We need the tail door of a small drone's battery bay, opened at every charge by finger and thumb, without tools, to at least 90°. Datum: x from the middle plane, y aft of the craft's centre, z up from the shell seam.

- The black ABS belly ends at y 43.5 at z -17.5, and its edge leans 3° forward going up. The door continues its outside: half width 18.6 at y 45, 16.9 at y 52, 14.6 at y 56, ending at y 58.3.
- Hinge lugs fill |x| 5.2 to 8. Their 1.5 mm pin lies at y 43.6, z -19.7.
- Two fixed ribs offer a hold: front faces at y 35, from |x| 16.7 outward, up to z -2.9, raked 10° aft going outward.
- The pack, 28 wide, ends at y 43, z -15.4 to -2.4, and knocks aft with 4 N.
- A plug pair, 14 x 10.2 x 5.2, lies behind it under the seam.

60,000 a year.

The door continues the shell, so it is ABS, injection moulded, with a 1.1 mm wall. Two side slides form the hinge hole and the slits.

It must hold against the pack yet open by a pinch, so each flank carries its own catch. A 1 mm slit, running back to y 50 with a round end, frees the flank from the floor. From it a tongue 1.1 mm thick reaches forward, and its barb overlaps the front face of the belly's rib by about 0.7 mm. Flexing the flank 4° moves the barb 15 x sin 4° = 1.0 mm, which clears it. The barb has the rib's 10° rake, so a knock pulls it further in. Three ribs on each flank show where to press.

Two inner ribs at |x| 10.5 stop the pack; they end at z -8, below the plug. The 10 mm knuckle fits between the lugs with 0.2 mm a side. A finger that reaches 5 mm below the pin's axis meets the belly at 110°. A lip at the tail takes the closing push.

The model, in CadQuery:

```python
"""Battery door."""

import math
import cadquery as cq

WALL = 1.1
DRAFT = 1.5  # outer faces
RIB = 1
RIB_DRAFT = 0.8  # ribs, bosses and holes
SHUT_DRAFT = 3  # open ends and windows, where the halves of a mould shut on each other
GAP = 0.1  # between mouldings that lie against each other
BELLY = -17.5  # flat underside
HULL = [
    (-54.5, 4, 2.6, 2.4, 1, 0, 2.5, 2.4),
    (-54.1, 9, 5.4, 2.6, 1.6, 0, 4.5, 2.5),
    (-53, 13.3, 8.3, 2.9, 2.2, 0, 6.5, 2.6),
    (-51, 16.7, 11.6, 3.2, 2.8, 0, 8.7, 2.7),
    (-48, 19, 15.2, 3.3, 3.6, 0.2, 11.2, 2.8),
    (-41, 21.6, 19.7, 3.4, 5.3, 1.2, 15.5, 2.9),
    (-32, 23.2, 22.5, 3.4, 7.2, 1.8, 18.3, 3),
    (-20, 23.9, 23.7, 3.4, 9.3, 2.1, 19, 3),
    (-3, 23.6, 21.9, 3.6, 9.4, 2.1, 19, 3),
    (17, 22.3, 17.6, 4.1, 8.2, 1.8, 19, 3),
    (35, 20.3, 13.4, 4.3, 6.4, 1.2, 19, 3.6),
    (45, 18.6, 11, 4.2, 5.4, 0.3, 18.6, 4.4),
    (52, 16.9, 9, 4, 4.6, 0, 16, 4),
    (56, 14.6, 7, 3.6, 3.6, 0, 12, 3.4),
    (57.8, 10.2, 5, 3, 2.4, 0, 7.5, 2.8),
    (58.3, 5, 2.8, 2.4, 1.2, 0, 3, 2.4),
]
DOOR_Y = 43.6
HINGE_Z = -19.7
HINGE_R = 2
HINGE_PIN = 1.5
KNUCKLE_L = 10
DOOR_FINGER = 5
LIP_W, LIP_END = 10, 60  # the door is pushed shut by this lip
CATCH_X, CATCH_Y, CATCH_TIP, CATCH_Z, BARB = 15.5, 35, 32.7, (-9.6, -3.2), 0.8
CATCH_T = 1.1
CATCH_RAKE = math.tan(math.radians(10))
SLIT_X, SLIT_END, SLIT_Z = 12.2, 50, (-11, -10)  # a slit frees each flank of the door, which carries a catch
GRIPS = [(19.2, 45.2), (18.7, 47.4), (18.2, 49.6)]  # x and y of the ribs at which finger and thumb press the flanks in


def even(rows, count):
    """Rows at even steps, on curves that pass through the given ones and never overshoot them."""
    steps = [math.dist(a[:3], b[:3]) for a, b in zip(rows, rows[1:])]
    rates = [[(v - u) / h for u, v in zip(a, b)] for a, b, h in zip(rows, rows[1:], steps)]
    slopes = [rates[0], *([2 * p * q / (p + q) if p * q > 0 else 0 for p, q in zip(a, b)] for a, b in zip(rates, rates[1:])), rates[-1]]
    out = []
    for i in range(count):
        s, k = i * sum(steps) / (count - 1), 0
        while k < len(steps) - 1 and s > steps[k]:
            s, k = s - steps[k], k + 1
        t, h = s / steps[k], steps[k]
        out.append([(1 + 2 * t) * (1 - t) ** 2 * a + t * (1 - t) ** 2 * h * p + t * t * (3 - 2 * t) * b + t * t * (t - 1) * h * q
                    for a, b, p, q in zip(rows[k], rows[k + 1], slopes[k], slopes[k + 1])])
    return out


def spaced(points, count):
    """count + 1 points at even distances along a fine polyline."""
    run = [0]
    for a, b in zip(points, points[1:]):
        run.append(run[-1] + math.dist(a, b))
    out, i = [points[0]], 0
    for k in range(1, count):
        s = run[-1] * k / count
        while run[i + 1] <= s:
            i += 1
        t = (s - run[i]) / (run[i + 1] - run[i])
        out.append(tuple(a + (b - a) * t for a, b in zip(points[i], points[i + 1])))
    return [*out, points[-1]]


def quarter(wide, high, full):
    """A quarter of a superellipse from (wide, 0) to (0, high), leaning in by the draft. full: 2 an ellipse, 4 nearly square."""
    lean = math.tan(math.radians(DRAFT)) * abs(high)
    turns = [(math.cos(k * math.pi / 400) ** (2 / full) if k < 200 else 0, math.sin(k * math.pi / 400) ** (2 / full)) for k in range(201)]
    return [((wide - lean * s) * c, high * s) for c, s in turns]


def arch(y, half, high, full):
    """A section across y that stands on z = 0 from x = -half to half, and is highest (or deepest) in the middle."""
    side = quarter(half, high, full)
    fine = [(-u, v) for u, v in side] + side[-2::-1]
    points = [cq.Vector(x, y, z) for x, z in spaced(fine, 12)]
    bow = cq.Edge.makeSpline(points, parameters=list(range(len(points))))
    return cq.Wire.assembleEdges([bow, cq.Edge.makeLine(points[-1], points[0])])


def block(x0, x1, y0, y1, z0, z1):
    return cq.Workplane("XY").box(x1 - x0, y1 - y0, z1 - z0, centered=False).translate((x0, y0, z0))


def lower_hull(inset=0.0):
    shorter = 1 - inset / HULL[-1][0]
    sections = [arch(y * shorter, half - inset, inset - keel, full) for y, half, _, _, _, _, keel, full in even(HULL, 40)]
    return cq.Workplane(obj=cq.Solid.makeLoft(sections)).intersect(block(-40, 40, -70, 70, BELLY + inset, 5))


def rod(start, d, length):
    return cq.Workplane("YZ", origin=start).circle(d / 2).extrude(length)


def rib(x0, x1, y0, y1, tip, root, draft=RIB_DRAFT):
    """An upright rib or pad, or the steel that cores a slot: that size at its tip, and wider toward its root."""
    grow = abs(root - tip) * math.tan(math.radians(draft))

    def outline(z, g):
        corners = [(x0 - g, y0 - g, z), (x1 + g, y0 - g, z), (x1 + g, y1 + g, z), (x0 - g, y1 + g, z)]
        return cq.Wire.makePolygon([cq.Vector(*p) for p in corners], close=True)

    return cq.Workplane(obj=cq.Solid.makeLoft([outline(tip, 0), outline(root, grow)], True))


def both(body):
    return body.union(body.mirror("YZ"))


def prism(corners, length):
    return cq.Workplane("YZ", origin=(-length / 2, 0, 0)).polyline(corners).close().extrude(length)


def door_cut(offset):
    """All that lies behind the split between belly and door, which leans forward for the draft of both."""
    def split_at(z):
        return (DOOR_Y + offset - (z - BELLY) * math.tan(math.radians(SHUT_DRAFT)), z)

    return prism([split_at(HINGE_Z), (70, HINGE_Z), (70, -GAP), split_at(-GAP)], 44)


def door_catch():
    """A tongue with a barb that reaches forward behind a rib in the belly; both are raked, so that a knock of the pack draws them tighter."""
    x, y = CATCH_X + CATCH_T, CATCH_Y - GAP

    def drafted(corners):
        top = cq.Workplane("XY", origin=(0, 0, CATCH_Z[1]))
        return top.polyline(corners).close().extrude(CATCH_Z[0] - CATCH_Z[1], taper=RIB_DRAFT)

    tongue = drafted([(CATCH_X, CATCH_TIP + 1), (x, CATCH_TIP + 1), (x, DOOR_Y + 0.5), (CATCH_X, DOOR_Y + 0.5)])
    barb = drafted([
        (CATCH_X, CATCH_TIP), (x - 0.1, CATCH_TIP), (x + BARB, y - 0.5),
        (x + BARB, y + BARB * CATCH_RAKE), (CATCH_X, y - CATCH_T * CATCH_RAKE),
    ])
    return tongue.union(barb)


def door_slit(reach):
    """It ends round, where the flank bends most."""
    width = SLIT_Z[1] - SLIT_Z[0]
    end = rod((SLIT_X, SLIT_END - width / 2, sum(SLIT_Z) / 2), width, reach - SLIT_X)
    return block(SLIT_X, reach, DOOR_Y - 0.6, SLIT_END - width / 2, *SLIT_Z).union(end)


door = lower_hull().union(rib(-LIP_W / 2, LIP_W / 2, 55, LIP_END, -GAP - 1.3, 0))
for x, y in GRIPS:
    door = door.union(both(rib(x - 3, x - 0.1, y - 0.45, y + 0.45, CATCH_Z[0] + 1, 0)))

hollow = (
    lower_hull(WALL)
    .cut(both(rib(CATCH_X, 20, DOOR_Y - 1, DOOR_Y + 1.8, CATCH_Z[1], BELLY)))
    .cut(both(rib(10.5, 10.5 + RIB, DOOR_Y - 1, 60, -8, BELLY)))
)
door = door.cut(hollow).intersect(door_cut(GAP))
door = door.cut(both(door_slit(20))).union(both(door_catch()))

# knuckle, and the finger that stops the open door
knuckle = (
    rod((-KNUCKLE_L / 2, DOOR_Y, HINGE_Z), 2 * HINGE_R, KNUCKLE_L)
    .union(prism([(DOOR_Y + 0.2, HINGE_Z), (DOOR_Y + HINGE_R - 0.2, HINGE_Z - 0.8), (DOOR_Y + 4, BELLY + 0.5), (DOOR_Y + 0.2, BELLY + 0.5)], KNUCKLE_L))
    .union(prism([(DOOR_Y - 0.5, HINGE_Z - DOOR_FINGER), (DOOR_Y + 0.9, HINGE_Z - DOOR_FINGER), (DOOR_Y + 1.6, HINGE_Z), (DOOR_Y - 0.6, HINGE_Z)], KNUCKLE_L))
)
door = door.union(knuckle).cut(rod((-10, DOOR_Y, HINGE_Z), HINGE_PIN + 0.2, 20))

result = door
```
